The flight controller of a spraying drone needs a level base above the power distribution board.

- Four hexagonal posts, 5.5 mm across flats with M3 threads in their tops, stand on a 43 x 43 mm square. Its centre is the datum.
- The controller measures 72 x 48 x 16 mm and weighs 87 g. Its centre lies 6 mm toward the nose, and its long side runs fore and aft.
- It sits on a taped foam pad, 64 x 32 x 2 mm, which must have flat support everywhere.
- Nothing may touch the controller's underside except the pad.
- Live contacts at 44 V lie 10 mm below, so a slipped wire must not find a path through this part.
- Landing shocks reach 3 g.
- We need 300 a year.

At 3 g the controller weighs only 2.6 N, so insulation matters more than strength. Phenolic laminate 2.5 mm thick insulates and is stiff enough. At 300 a year it is drilled, countersunk and routed in one clamping.

The plate is 76 x 54 mm and shifted 6 mm toward the nose with the controller. That leaves an edge of 2 mm at the controller's ends and 3 mm at its sides. Corners have a 5 mm radius.

The four holes follow the posts. They lie outside the 32 mm wide pad but under the 48 mm wide controller, where only the pad's 2 mm of height is free. An M3 cap head, 3 mm high, would touch the case, and a button head, 1.65 mm high, would leave the foam only 0.35 mm to give, so the holes are countersunk at 90 degrees for M3 flat heads.

The model, in FreeCAD:

```python
"""Controller tray."""

import FreeCAD as App
import Part
from FreeCAD import Vector

CLEAR = {3: 3.4, 4: 4.5}
SINK_D = 6.72
PLATE_T = 2.5
PLATE_FILLET = 5
BOARD_POST = 43
TRAY = (76, 54)
TRAY_X = -6
BOARD_POSTS = [(x * BOARD_POST / 2, y * BOARD_POST / 2) for x in (-1, 1) for y in (-1, 1)]

tray = Part.makeBox(TRAY[0], TRAY[1], PLATE_T, Vector(TRAY_X - TRAY[0] / 2, -TRAY[1] / 2, 0))
corners = [e for e in tray.Edges if e.BoundBox.ZLength > PLATE_T / 2]
tray = tray.makeFillet(PLATE_FILLET, corners)

# 90 degree countersink: as deep as the difference of the radii
sink_depth = (SINK_D - CLEAR[3]) / 2
for x, y in BOARD_POSTS:
    hole = Part.makeCylinder(CLEAR[3] / 2, PLATE_T, Vector(x, y, 0))
    sink = Part.makeCone(CLEAR[3] / 2, SINK_D / 2, sink_depth, Vector(x, y, PLATE_T - sink_depth))
    tray = tray.cut(hole).cut(sink)

result = tray
Part.show(result)
```
